- Carry a hoist motor's torque through the hollow chain wheel to the first gear wheel, and drive that wheel at about 7.6 to 1.
- Positions run along the common axis from the chain wheel's middle, positive toward the gears.
- Motor: hexagon socket 8 across flats, mouth at −29, 12 deep.
- Lip seal for a 10 mm shaft: −26.5 to −22.5.
- Chain wheel's bore: 13, from −22.5 to 56; it turns at 18 rpm.
- Bearing 6000 (10 bore, 8 wide): 60.5 to 68.5, fixed on this part and fitted from the gear end.
- Bearing 626 (6 bore, 6 wide): from 121.5, free to slide.
- Gear wheel: module 0.7, 84 teeth, shift −0.4, face 93 to 103, axis 33.25 away.
- 2,680 rpm; at most 1.3 N m, where an overload clutch slips. Grease on the gear side.
- 5,000 a year.

The ratio and centre distance give 11 teeth. That many need a shift of 0.35 to escape undercut, so I use 0.4, which also matches the wheel. The tips are then 9.66 mm across, so the 6000 bearing passes over them to its journal, where a circlip holds it.

Between the bearings the teeth bend the shaft. At 1.3 N m the tooth force is about 360 N, and the 6.5 mm root circle sees 360 x 33.5 x 26.5 / 60 = 5.3 N m, or 196 N/mm². That, and tooth wear, call for case-hardened 16MnCr5.

I turn both ends on 12 mm bright bar and leave the middle as drawn; it clears the wheel's bore by 0.5 mm all round. The motor end is a 7.88 mm hexagon, 12 mm long, which slides into the socket at assembly. Next to it the seal runs on a ground 9.95 mm seat. The shaft goes in through that seal from the gear side. A square end on the hexagon would cut the lip, and so would a square step up to the seat, 0.43 mm high at the corners and 1.04 mm at the flats. So I turn a 30° lead at both, which starts at 7.7 mm, just under the flats. The one at the step runs from −28 to the full seat at −26.05, 2.5 mm short of the lip, which bears near −23.5. On its other side the hexagon's corners fall to 7.7 mm at the same angle, so that they don't catch the lip when the shaft is drawn out. That leaves 9.6 mm of full corners, all in the socket.

The corners' long edges are still 9.1 mm across, where the lead for a 10 mm seal should start at 8.5 mm; they drive, so I don't turn them down. To guard the lip from them, the shaft goes in with a smooth cap over its hexagon, pushed onto the lead: 9.2 mm inside, 10.1 mm outside, with a nose that tapers to 8 mm ahead of the hexagon. Once the shaft is home, the cap's rim is 3.2 mm beyond the lip, and it is drawn off at the motor end before the motor is fitted. Whoever refits the shaft later has to take the motor off first, and use the cap again. A 6.4 mm neck beside the pinion lets the hob run out.

The model, in FreeCAD:

```python
"""Pinion shaft. From the motor shaft's socket through the pocket wheel to the first gear."""

import math
import FreeCAD as App
import Part
from FreeCAD import Vector

BEARINGS = {"6005": (25, 47, 12), "6003": (17, 35, 10), "6201": (12, 32, 10), "6002": (15, 32, 9), "6000": (10, 26, 8), "609": (9, 24, 7), "608": (8, 22, 7), "626": (6, 19, 6)}
GRIP = 0.01
JOURNAL_PLAY = 0.01
HOUSED = ("608", "626", "6201")  # these are pressed into their seats and slide on their journals; the others are pressed onto their shafts and slide into their seats
RELIEF, RELIEF_W = 0.4, 1.3  # for the grinding wheel, beside a journal's shoulder
SMALL_CENTRE = 2.5
CIRCLIPS = {10: (9.6, 1, 3.3, 1.8, 2.8), 12: (11.5, 1, 3.3, 1.8, 3.3), 20: (19, 1.2, 4, 2.6, 3.6)}  # DIN 471: groove, thickness, lug, back, gap
SEAL_W = 4
SEAL_SHAFT = 9.95
GUIDE_X = 14.5
WHEEL_END = GUIDE_X + BEARINGS["6005"][2]
STAGE_1 = (0.7, 11, 84)
SHIFT, BACKLASH = 0.4, 0.08  # in modules
DRIVE_HEX = 8
HEX_PLAY = 0.12
DRIVE_L = 12
DRIVE_LEAD = (7.7, 30)  # for the seal's lip, at the hexagon's end and up to the seat: diameter at the foot, under the flats, and angle
MID_END = 68.5
LID_X = 121.5
CLUTCH_FLANGE_X = 87.5
CLUTCH_FLANGE = 4
CLUTCH_LINING = 1.5
FIRST_X = CLUTCH_FLANGE_X + CLUTCH_FLANGE + CLUTCH_LINING
PINION_FROM, PINION_BAR, PINION_X, PINION_NECK = -40, 12, FIRST_X - 2, (6.4, 9)  # the neck lets the hob run out
AXIS = Vector(0, 0, 1)


def slope(degrees):
    return math.tan(math.radians(degrees))


def polar(radius, degrees):
    return Vector(radius * math.cos(math.radians(degrees)), radius * math.sin(math.radians(degrees)), 0)


def turned(*points):
    """Revolves an outline of (diameter, z) about z."""
    outline = [Vector(-d / 2, 0, z) for d, z in points]  # on the -x side, where the seam falls between two teeth
    return Part.Face(Part.makePolygon(outline + outline[:1])).revolve(Vector(0, 0, 0), AXIS, 360)


def steps(start, *rounds, edge=0.4):
    """The outline (diameter, z) of a shaft, from rounds of (diameter, end) or (diameter, end, chamfer).
    Edges that stand out are chamfered, but not those of a narrow groove."""
    way, points = math.copysign(1, rounds[-1][1] - start), []
    ends = [start, *[step[1] for step in rounds]]
    grooves = [k for k in range(1, len(rounds) - 1) if abs(ends[k + 1] - ends[k]) < 2.2 and rounds[k][0] < min(rounds[k - 1][0], rounds[k + 1][0])]
    for k, (d, end, *own) in enumerate(rounds):
        size = own[0] if own else edge
        for z, other, toward in ((ends[k], k - 1, 1), (end, k + 1, -1)):
            rise = d - rounds[other][0] if 0 <= other < len(rounds) else d
            if not size or rise <= 0 or other in grooves and rise < 3:
                points.append((d, z))
            else:
                points += [(d - 2 * size if rise > 2 * size else rounds[other][0], z), (d, z + size * way * toward)][::toward]
    return list(dict.fromkeys(points))


def shaft(outline, centres=(0, 0)):
    """Revolves a solid shaft, with centre holes of those diameters in its ends."""
    (_, start), (_, end) = outline[0], outline[-1]
    first, last = [math.copysign(d / 2 / slope(30), end - start) for d in centres]
    return turned(*dict.fromkeys([(0, start + first), (centres[0], start), *outline, (centres[1], end), (0, end - last)]))


def journal(name):
    bore = BEARINGS[name][0]
    return bore + (-JOURNAL_PLAY if name in HOUSED else GRIP)


def journal_from(name, shoulder, way=1):
    return (BEARINGS[name][0] - RELIEF, shoulder + way * RELIEF_W), (journal(name), shoulder + way * BEARINGS[name][2])


def circlip_groove(size, start, way=1):
    groove, thick, *_ = CIRCLIPS[size]
    return groove, start + way * (thick + 0.1)


def hexagon(flats, z0, z1, within):
    """What is milled off a round of the diameter within, to leave a hexagon along z."""
    corners = [polar(flats / 2 / math.cos(math.radians(30)), 60 * k) + Vector(0, 0, z0) for k in range(7)]
    section = Part.Face(Part.makePolygon(corners))
    blank = Part.makeCylinder(within / 2 + 0.5, z1 - z0, Vector(0, 0, z0))
    return blank.cut(section.extrude(Vector(0, 0, z1 - z0)))


def pinion(stage):
    """Module, teeth and shift."""
    return stage[0], stage[1], SHIFT


def tip_diameter(module, teeth, shift):
    return module * (teeth + 2 + 2 * shift)


def root_diameter(module, teeth, shift):
    return module * (teeth - 2.5 + 2 * shift)


def tooth_gaps(module, teeth, shift, z0, z1):
    """What a hob of 20 degrees takes from the blank; one tooth stands on +x."""
    pressure, nose = math.radians(20), 0.3 * module
    pitch, tip, root = module * teeth / 2, tip_diameter(module, teeth, shift) / 2, root_diameter(module, teeth, shift) / 2
    base = pitch * math.cos(pressure)
    thick = module * (math.pi / 2 + 2 * shift * math.tan(pressure) - BACKLASH / 2)
    depth = pitch - root - nose  # of the middle of the hob's rounded corner
    side = thick / 2 + depth * math.tan(pressure) + nose / math.cos(pressure)
    flank = []
    for normal in (math.pi / 2, math.radians(50), math.radians(28)):  # the root's rounding, as that corner leaves it
        along = depth / math.tan(normal)
        u, v = -along - nose * math.cos(normal), pitch - depth - nose * math.sin(normal)
        flank.append((math.hypot(u, v), (side + along) / pitch + math.atan2(u, v)))
    form = math.hypot(base, max(pitch * math.sin(pressure) - (depth + nose * math.sin(pressure)) / math.sin(pressure), 0))
    form = max(form, flank[-1][0]) + 0.1 * module
    for radius in (form + (tip + 0.05 * module - form) * k / 4 for k in range(5)):
        at = math.acos(base / radius)
        flank.append((radius, thick / 2 / pitch + math.tan(pressure) - pressure - math.tan(at) + at))
    step = 360 / teeth
    falling = [polar(r, math.degrees(a)) for r, a in reversed(flank)]
    rising = [polar(r, step - math.degrees(a)) for r, a in flank]
    next_tooth = polar(flank[-1][0], step + math.degrees(flank[-1][1]))
    down, up = Part.BSplineCurve(), Part.BSplineCurve()
    down.interpolate(falling)
    up.interpolate(rising)
    gap = [
        down.toShape(),
        Part.Arc(falling[-1], polar(root, step / 2), rising[0]).toShape(),
        up.toShape(),
        Part.LineSegment(rising[-1], next_tooth).toShape(),
    ]
    section = Part.Face(Part.Wire([edge.rotated(Vector(0, 0, 0), AXIS, k * step) for k in range(teeth) for edge in gap]))
    section.translate(Vector(0, 0, z0))
    blank = Part.makeCylinder(tip + module, z1 - z0, Vector(0, 0, z0))
    return blank.cut(section.extrude(Vector(0, 0, z1 - z0)))


def pinion_shaft_outline():
    (foot, angle), end = DRIVE_LEAD, PINION_FROM + DRIVE_L
    lead = (SEAL_SHAFT - foot) / 2 / slope(angle)
    drive = [(foot, PINION_FROM), (SEAL_SHAFT, PINION_FROM + lead), (SEAL_SHAFT, end - lead), (foot, end)]  # the hexagon is milled on this
    return drive + steps(end + lead, (SEAL_SHAFT, -WHEEL_END + SEAL_W + 2, 0), (SEAL_SHAFT - RELIEF, -WHEEL_END + SEAL_W + 2 + RELIEF_W), (PINION_BAR, MID_END - BEARINGS["6000"][2], 0.2),
                         *journal_from("6000", MID_END - BEARINGS["6000"][2]), circlip_groove(10, MID_END), (SEAL_SHAFT, PINION_X - PINION_NECK[1]), (PINION_NECK[0], PINION_X),
                         (tip_diameter(*pinion(STAGE_1)), LID_X), *journal_from("626", LID_X))


part = shaft(pinion_shaft_outline(), (SMALL_CENTRE, SMALL_CENTRE))
part = part.cut(hexagon(DRIVE_HEX - HEX_PLAY, PINION_FROM, PINION_FROM + DRIVE_L, within=SEAL_SHAFT))  # goes through the lip seal under a cap
part = part.cut(tooth_gaps(*pinion(STAGE_1), PINION_X, LID_X))

result = part
Part.show(result)
```
